Two of these blades make a 1400 mm rotor that turns anticlockwise, seen from above, on a spraying drone; each gives 245 N of lift at peak and must stand 3000 rpm, in damp heat up to 40 °C and among pesticides. It swings for folding on a 12 mm steel bush 65 mm from the rotor's axis, between two hub faces 16 mm apart that are each lined with a 1 mm friction washer of 34 mm diameter. Four per machine make 12,000 a year, and the maker lays up no fibre composites.

Spin loads the blade more than lift does. At 3000 rpm about 0.21 kg, centred some 0.31 m from the axis, pulls on the bush with 6.4 kN.

Glass-filled nylon, moulded in one shot, suits 12,000 a year. The bore is drilled afterwards to 12.2 mm, so that the blade swings freely and tracks true. The eye is 14 mm high to fill the hub with its washers. Moulded solid it would sink and hold voids, so it is cored from below into a rim, a boss and crossed ribs, with walls of 3 to 4 mm. A collar tapers from the eye into the neck and spreads the pull.

The blade is 78 mm wide at 240 mm radius and 26 mm at the tip. Pitch falls from 20° to 7° as the speed rises outward. The section is at most 5.5 mm thick. Outboard its tail thins early, which moves weight toward the nose and delays flutter. I estimate flutter near 3800 rpm in damp nylon; this must be tested.

CAD program (build123d, mm):

```python
"""CCW blade. Blade of a 55 x 22 inch rotor, one moulding with a collar from its eye into its neck; the origin lies on its bolt."""

import math
from build123d import *

ROTOR_R = 700
BLADE_BOLT = 65
BLADE_T = 14
BUSH_D = 12
BLADE_BORE = BUSH_D + 0.2
BLADE_ROWS = [(92, 19, -19, 0, 5.2, 1.5, 4, 0.5), (108, 20, -21, 7, 5.1, 1, 3.6, 0.5), (135, 24, -36, 16, 5.5, 1.5, 1.8, 0.5), (175, 27, -50, 20, 5.5, 3.5, 1, 0.5), (240, 28, -50, 18, 5.5, 5, 0.9, 0.6),
              (350, 26, -42, 13, 5.5, 6, 0.9, 1), (500, 21, -30, 10, 5.5, 3, 0.9, 2), (640, 15, -19, 8, 5, -4, 0.9, 2), (ROTOR_R, 9, -17, 7, 3.4, -9, 0.9, 2)]
BLADE_NOSE, BLADE_TAIL = [(0, 0), (0.02, 0.55), (0.08, 0.9), (0.18, 1)], [(0.32, 0.98), (0.5, 0.79), (0.7, 0.44), (0.86, 0.18), (1, 0)]
BLADE_COLLAR, COLLAR_SIDE = [(-20, 20, 19.9), (29, 20, 20), (52, 9, 9)], [(-21, 7), (36, 7, 20), (53, 3), (53, -0.3), (24, -7, 20), (-21, -7)]
COLLAR_RIM, COLLAR_RIB, COLLAR_SKIN, BLADE_EYE = 3.3, 3, 4.2, 20.4  # the collar is cored from below
DRAFT = 0.55
SUB, COMMON = Mode.SUBTRACT, Mode.INTERSECT
Z = Vector(0, 0, 1)
TOP = Plane.XY
SIDE = Plane.XZ


def slope(angle):
    return math.tan(math.radians(angle))


def blended(corners, closed=True):
    """Lines through corners (point, radius), with an arc at each corner that has a radius."""
    spans = []
    for k, (p, r) in enumerate(corners):
        if not r:
            spans.append((p,))
            continue
        a, b = (corners[k - 1][0] - p).normalized(), (corners[(k + 1) % len(corners)][0] - p).normalized()
        half = math.radians(a.get_angle(b)) / 2
        spans.append((p + a * (r / math.tan(half)), p + (a + b).normalized() * (r / math.sin(half) - r), p + b * (r / math.tan(half))))
    edges = []
    for span, after in zip(spans, spans[1:] + (spans[:1] if closed else spans[-1:])):
        if len(span) == 3:
            edges.append(Edge.make_three_point_arc(*span))
        if (after[0] - span[-1]).length > 1e-6:
            edges.append(Edge.make_line(span[-1], after[0]))
    return Wire(edges)


def sketch(plane, points):
    """A closed outline of points (a, b) or (a, b, corner radius)."""
    if sum(p[0] * q[1] - q[0] * p[1] for p, q in zip(points, points[1:] + points[:1])) < 0:
        points = points[::-1]
    return Face(blended([(plane.from_local_coords((p[0], p[1], 0)), p[2] if len(p) > 2 else 0) for p in points]))


def both(half, about=0):
    """An outline and its mirror image: about=0 mirrors the first coordinate, 1 the second."""
    return half + [tuple(-c if k == about else c for k, c in enumerate(p)) for p in half[::-1] if p[about]]


def pad(plane, points, start, end, mode=Mode.ADD):
    extrude(sketch(plane.offset(start), points), amount=end - start, dir=plane.z_dir, mode=mode)


def tapered(face, along, angle=DRAFT):
    """A prism whose sides lean in from the face, so that it leaves a mould."""
    prism = Solid.extrude(face, along)
    sides = [side for side in prism.faces() if abs(side.normal_at().dot(along.normalized())) < 0.01]
    return prism.draft(sides, Plane(face.center(), z_dir=along), angle)


def rods(points, along, d, length, mode=Mode.ADD):
    add([Solid.make_cylinder(d / 2, length, Plane(p, z_dir=along)) for p in points], mode=mode)


def holes(points, along, d, depth):
    rods(points, along, d, depth, SUB)


def blade_rows(count=30):
    """BLADE_ROWS at even steps of the radius, on curves that never overshoot them."""
    spans = list(zip(BLADE_ROWS, BLADE_ROWS[1:]))
    rates = [[(v - u) / (b[0] - a[0]) for u, v in zip(a, b)] for a, b in spans]
    slants = [rates[0], *([2 * p * q / (p + q) if p * q > 0 else 0 for p, q in zip(a, b)] for a, b in zip(rates, rates[1:])), rates[-1]]
    rows = []
    for i in range(count):
        radius = BLADE_ROWS[0][0] + (ROTOR_R - BLADE_ROWS[0][0]) * i / (count - 1)
        k = next(k for k, (a, b) in enumerate(spans) if radius <= b[0] + 1e-6)
        h = spans[k][1][0] - spans[k][0][0]
        t = (radius - spans[k][0][0]) / h
        rows.append([(1 + 2 * t) * (1 - t) ** 2 * a + t * (1 - t) ** 2 * h * p + t * t * (3 - 2 * t) * b + t * t * (t - 1) * h * q for a, b, p, q in zip(*spans[k], slants[k], slants[k + 1])])
    return rows


def blade_skin(row, side):
    """Points of a section's upper (1) or lower (-1) face or its camber line (0), from the leading edge back."""
    radius, lead, trail, pitch, thick, rise, land, power = row
    points = []
    for t, share in BLADE_NOSE + [(t, share**power) for t, share in BLADE_TAIL]:
        y = lead + (trail - lead) * t
        camber, half = 0.011 * pitch * (lead - trail) * t * (1 - t), (land + share * (thick - land)) / 2 / math.cos(math.radians(pitch))
        points.append(Vector(radius - BLADE_BOLT, y, rise + y * slope(pitch) + camber + side * half))
    return points


def blade_section(upper, lower):
    steps, lower = list(range(len(upper))), lower[::-1]
    return Wire([Edge.make_spline(upper, parameters=steps), Edge.make_line(upper[-1], lower[0]), Edge.make_spline(lower, parameters=steps), Edge.make_line(lower[-1], upper[0])])


def collar_pockets():
    """Four pockets round the eye, between the collar's rim and a cross of ribs."""
    rim, low, ceiling = sketch(TOP, both(BLADE_COLLAR, 1)).outer_wire(), -BLADE_T / 2, [(x, z - COLLAR_SKIN, *r) for x, z, *r in COLLAR_SIDE[:3]]
    with BuildSketch(mode=Mode.PRIVATE) as cells:
        add(Face(rim.offset_2d(-COLLAR_RIM)))
        Circle(BLADE_EYE / 2, mode=SUB)
        Rectangle(120, COLLAR_RIB, mode=SUB)
        Rectangle(COLLAR_RIB, 60, mode=SUB)
    with BuildPart(mode=Mode.PRIVATE) as pockets:
        for cell in cells.faces():
            add(tapered(Pos(0, 0, low) * Face(cell.outer_wire().offset_2d(-1.6).offset_2d(1.6)), Z * (BLADE_T - 2), 1))
        pad(SIDE, ceiling + [(ceiling[-1][0], low), (ceiling[0][0], low)], -30, 30, COMMON)
    return pockets.part


with BuildPart() as part:
    for s in (1, -1):
        extrude(sketch(TOP.offset(BLADE_ROWS[0][5]), both(BLADE_COLLAR, 1)), amount=BLADE_T, dir=Z * s, taper=1)
    pad(SIDE, COLLAR_SIDE, -30, 30, COMMON)
    add(Solid.make_loft([blade_section(blade_skin(row, 1), blade_skin(row, -1)) for row in blade_rows()]))
    add(collar_pockets(), mode=SUB)
    holes([(0, 0, -BLADE_T)], Z, BLADE_BORE, 2 * BLADE_T)

result = part.part
```
